- Encloses the plug-in connections and encoder battery of a floor-mounted robot, against oil mist and swarf.
- Datum: the outer face of the wall towards the waist motor, on the centreline, at foot level. x is sideways, y up, z to the rear.
- Stands on the foot plate, which has M6 clearance holes at x = ±50, z = 28 and 58.
- Fits between pedestal walls 150 apart.
- Two motor leads pass the front wall at (0, 165) and (22, 134) in split M20 glands with flanges 30 across flats. Their plugs, 20 × 17, must pass too.
- A flat lid, 146 × 228, closes the rear. It stands on 80 mm M6 posts at x = ±58, y = 15 and 213, and has foam 8 wide and 6 thick round its edge.
- Inside: M4 earth screws at (−55, 84) and (−41, 84); M3 board posts at x = ±55, y = 28 and 48.
- 300 a year.

A tray with one open side answers this: all wiring is reached from the rear, and the lid stays flat. It is cut by laser from 4 mm S235 and bent up on four sides, so it needs no press tool.

Four millimetres is chosen for the threads. It gives an M6 four full turns, so the posts, foot screws, earth screws and board posts all go straight into the sheet without weld nuts. The core holes of the four lid posts end 4.5 mm from the bends, where bending would pull them out of round, so these four are drilled and tapped after it.

The flanges are 80 mm deep. The posts hold the lid's inner face 84 mm from the datum, so the rim squeezes the 6 mm foam to 4 mm. The flanges don't meet at the corners; the narrow gaps and bend reliefs are filled with sealant.

A round M20 hole would stop the motor plug. Each gland hole is therefore 20.5 mm round with four corners let out, and the gland's flange covers them.

CAD program (FreeCAD, mm):

```python
"""Junction box. A tray of four flanges, whose rim presses into the lid's gasket.

The origin is the middle of the front wall's outer face, 114 mm above the brief's datum; the axes are the brief's.
"""

import FreeCAD as App
import Part
from FreeCAD import Vector

SPOT_FACE = 1  # cut from rolled plate where a reducer's flange bears
RV_FLANGE_T = 20
PLUG_BODY = (20, 17, 3)
SERVO_SOCKETS = [(0, 84), (-18, 111)]
FOOT_T = 15
PEDESTAL_H = 357
TOP_T = 15
J1_FLANGE_Z = PEDESTAL_H - TOP_T + SPOT_FACE
BOX_W = 146
BOX_H = 228
BOX_D = 80
BOX_T = 4
BOX_R = 4
BOX_GAP = 0.5
BOX_SCREWS = [(x, z) for x in (-50, 50) for z in (28, 58)]
LID_SCREWS = [(x, y) for x in (-58, 58) for y in (-99, 99)]
GLAND_THREAD = 20
GLAND_SPREAD = 4
GLAND_ROOM = 0.5
BOX_EARTHS = [(-55, -30), (-41, -30)]
BATTERY_BOARD_AT = (0, -76)
BATTERY_HOLES = [(x, y) for x in (-55, 55) for y in (-10, 10)]
ADAPTER_L = 59


def trough(width, length, z, radius):
    """A block from height z to the rim, its two lower edges along y rounded."""
    block = Part.makeBox(width, length, BOX_D - z, Vector(-width / 2, -length / 2, z))
    edges = [e for e in block.Edges if e.CenterOfMass.z < z + 0.01 and abs(e.CenterOfMass.x) > 1]
    return block.makeFillet(radius, edges)


SERVO_Z = RV_FLANGE_T + ADAPTER_L  # a servo's face, from the reducer's flange
GLANDS_AT = [  # facing the J1 motor's plugs; the encoder's stands aside, to leave room for the nuts
    (aside - across, J1_FLANGE_Z - SERVO_Z - along - aside - FOOT_T - BOX_H / 2) for (across, along), aside in zip(SERVO_SOCKETS, (0, GLAND_SPREAD))]


def gland_holes():
    """Round for a gland's thread, with four corners let out so that a motor plug passes; the gland's flange covers them."""
    holes = []
    for x, y in GLANDS_AT:
        width, height = PLUG_BODY[0] + 2 * GLAND_ROOM, PLUG_BODY[1] + 2 * GLAND_ROOM
        plug = Part.makeBox(width, height, BOX_T, Vector(x - width / 2, y - height / 2, 0))
        corners = [e for e in plug.Edges if abs(e.CenterOfMass.z - BOX_T / 2) < 0.01]
        plug = plug.makeFillet(PLUG_BODY[2] + GLAND_ROOM, corners)
        thread = Part.makeCylinder((GLAND_THREAD + GLAND_ROOM) / 2, BOX_T, Vector(x, y, 0))
        holes.append(thread.fuse(plug).removeSplitter())
    return holes


BATTERY_POSTS = [(BATTERY_BOARD_AT[0] + x, BATTERY_BOARD_AT[1] + y) for x, y in BATTERY_HOLES]

bend = BOX_R + BOX_T
sheets = []  # the narrow gaps and the reliefs of its corners are filled with sealant
for width, length, leg, turn in ((BOX_W, BOX_H, BOX_H, 0), (BOX_H, BOX_W, BOX_W - 2 * (BOX_T + BOX_GAP), 90)):
    span = length - 2 * bend
    parts = [trough(width, span, 0, bend).cut(trough(width - 2 * BOX_T, span, BOX_T, BOX_R))]
    for x in (-width / 2, width / 2 - BOX_T):
        parts.append(Part.makeBox(BOX_T, leg, BOX_D - bend - BOX_T, Vector(x, -leg / 2, bend + BOX_T)))
    sheets += [part.rotated(Vector(0, 0, 0), Vector(0, 0, 1), turn) for part in parts]
box = sheets[0].multiFuse(sheets[1:]).removeSplitter()

holes = [Part.makeCylinder(6 / 2, BOX_T, Vector(x, -BOX_H / 2, z), Vector(0, 1, 0)) for x, z in BOX_SCREWS]
holes += gland_holes()
for diameter, places in ((6, LID_SCREWS), (4, BOX_EARTHS), (3, BATTERY_POSTS)):
    holes += [Part.makeCylinder(diameter / 2, BOX_T, Vector(x, y, 0)) for x, y in places]

result = box.cut(holes).removeSplitter()
Part.show(result)
```
